Air hoses loop across the bending joint of a robot's wrist. At each bend they brush against a guard bar, and bare metal would chafe them through. The bar needs a smooth covering where they touch.

Positions along the bar are measured from the joint's axis.
- Bar: aluminium tube, 20 mm outside.
- The hoses touch it between -90 and +20 mm.
- A post that holds the bar begins at +31 mm. A clip-on ring, 1.75 mm thick, also has to fit between post and covering, and another goes at the far end.
- The bar's axis stands 55 mm above a cover; at least 30 mm must stay free under the covering.
- The covering may neither turn nor creep, from 10 to 55 °C, in oil mist.
- 300 a year.

Hoses last longest on something slippery, round and not too thin, that oil doesn't swell. Acetal does all this and is sold as tube, so the sleeve is only sawn to length, reamed and cross-drilled: 40 mm outside with a 10 mm wall. There is no mould to pay for.

The 40 mm diameter doubles the radius that the hoses bend over, compared with the bare bar, and leaves 35 mm above the cover.

It runs from -100 to +27 mm, 127 mm in all, so the hoses never reach an end. At the post's side the clip ring still has 2.25 mm to spare.

The bore is 19.9 mm, pressed on the 20 mm bar. Acetal grows more than aluminium: from 20 to 55 °C the fit loses about 0.06 mm, and 0.04 mm of grip remains while the sleeve is new. The two rings stop any creep along the bar.

They don't stop it turning, and the grip doesn't last. Acetal that is held stretched loses about half its tension in six weeks. The 0.1 mm fit is then worth only 0.05 mm, 0.01 mm less than the heat takes, so at 55 °C a sleeve that is only pressed on comes loose and can turn. That is why a 4 mm hole runs straight through sleeve and bar at -95 mm, beyond the hoses' reach and square to the cover. A 4 x 35 mm spring pin in it locks the two together, and ends 2.5 mm below the surface on each side.

The hole is drilled through both once the sleeve is on, so that its halves line up. The bar's designer is asked to show the same 4 mm hole at -95 mm.

CAD program (OpenSCAD, mm):

```openscad
// Deflector sleeve.

$fn = 96;
eps = 0.1;

DEFLECTOR_SLEEVE = [-100, 27];
SLEEVE_D = 40;
SLEEVE_BORE = 19.9;
// a spring pin keeps the sleeve from turning; its hole is drilled through the bar too, once the sleeve is on
SLEEVE_PIN_D = 4;
SLEEVE_PIN_X = -95;

module rod(d, start, end) {
    translate([0, 0, start])
        cylinder(d = d, h = end - start);
}

difference() {
    rotate([0, 90, 0])
        difference() {
            rod(SLEEVE_D, DEFLECTOR_SLEEVE[0], DEFLECTOR_SLEEVE[1]);
            rod(SLEEVE_BORE, DEFLECTOR_SLEEVE[0] - eps, DEFLECTOR_SLEEVE[1] + eps);
        }
    translate([SLEEVE_PIN_X, 0, 0])
        rod(SLEEVE_PIN_D, -21, 21);
}
```
